An equipment box on a machine tool needs its bottom and the lower part of its back closed. Seen along the box, with (y, h) from the tilt axis, the rest of the shell ends at (-140, -192) and at (115, 20); the missing corner is at (115, -192). The box is 140 mm deep, with a plate inside each end to which this part is welded. An 18 mm oil return pipe leaves through the back at h -113, 31.6 mm from the mounting face, in a rubber grommet that needs a 24 mm hole. Leaked oil and condensate must run out through a one-way drain made for a 10 mm hole. Coolant splashes the outside. The part carries only its own weight, and 30 are needed a year.

Both faces meet in one corner, so a single sheet with one bend closes them, and the corner between floor and back needs no weld. The floor leg is 255 mm wide and the back leg 212 high, both 140 deep.

DC01 sheet of 2 mm bends and welds easily, and the end plates stiffen it. The bend has an outside radius of 6 mm.

The 24 mm hole for the return and the 10 mm drain hole are laser-cut in the flat blank, both far from the bend, so they stay round. The drain sits in the floor at y 40, halfway along the depth.

At 30 a year, laser and press brake need no tools of their own. The sheet is painted with the finished box.

The model, in FreeCAD:

```python
"""Box floor.

x is the brief's y and y is its h, both from the tilt axis. The mounting face is at z = 0, and the box runs from it toward -z.
"""

import FreeCAD as App
import Part
from FreeCAD import Vector
from math import sqrt

PX = Vector(1, 0, 0)
NX = Vector(-1, 0, 0)
PY = Vector(0, 1, 0)
PZ = Vector(0, 0, 1)

SHEET = 2
GASKET = 0.4
SOFT_GASKET = 1
SPACER_T, BOX_LENGTH = 16, 140
STAND_OFF = GASKET + SPACER_T + SOFT_GASKET
DRAIN_HOLE = 10
BOX_BACK, BOX_BOTTOM = 115, -192
BOX_SEAMS = [(BOX_BACK, 20), (-140, BOX_BOTTOM)]
BEND_RADIUS = 6  # outside
MANIFOLD_LENGTH = 65
VALVE_H = -113
RETURN_PORT_Z = 16 - MANIFOLD_LENGTH
GROMMET_HOLE = 24

# The section of the bent sheet
bend = Vector(BOX_BACK - BEND_RADIUS, BOX_BOTTOM + BEND_RADIUS, -BOX_LENGTH)
diagonal = (PX - PY) * (1 / sqrt(2))
inner_radius = BEND_RADIUS - SHEET

back_top = Vector(BOX_BACK, BOX_SEAMS[0][1], -BOX_LENGTH)
front_bottom = Vector(BOX_SEAMS[1][0], BOX_BOTTOM, -BOX_LENGTH)
back_top_inner = back_top + NX * SHEET
front_bottom_inner = front_bottom + PY * SHEET

outer_start, outer_end = bend - PY * BEND_RADIUS, bend + PX * BEND_RADIUS
inner_start, inner_end = bend + PX * inner_radius, bend - PY * inner_radius

section = Part.Wire([
    Part.LineSegment(front_bottom, outer_start).toShape(),
    Part.Arc(outer_start, bend + diagonal * BEND_RADIUS, outer_end).toShape(),
    Part.LineSegment(outer_end, back_top).toShape(),
    Part.LineSegment(back_top, back_top_inner).toShape(),
    Part.LineSegment(back_top_inner, inner_start).toShape(),
    Part.Arc(inner_start, bend + diagonal * inner_radius, inner_end).toShape(),
    Part.LineSegment(inner_end, front_bottom_inner).toShape(),
    Part.LineSegment(front_bottom_inner, front_bottom).toShape(),
])
floor = Part.Face(section).extrude(PZ * BOX_LENGTH)

grommet_hole = Part.makeCylinder(GROMMET_HOLE / 2, SHEET, Vector(BOX_BACK, VALVE_H, RETURN_PORT_Z + STAND_OFF), NX)
box_drain = Part.makeCylinder(DRAIN_HOLE / 2, SHEET, Vector(40, BOX_BOTTOM, -BOX_LENGTH / 2), PY)
floor = floor.cut(grommet_hole).cut(box_drain)

result = floor
Part.show(result)
```
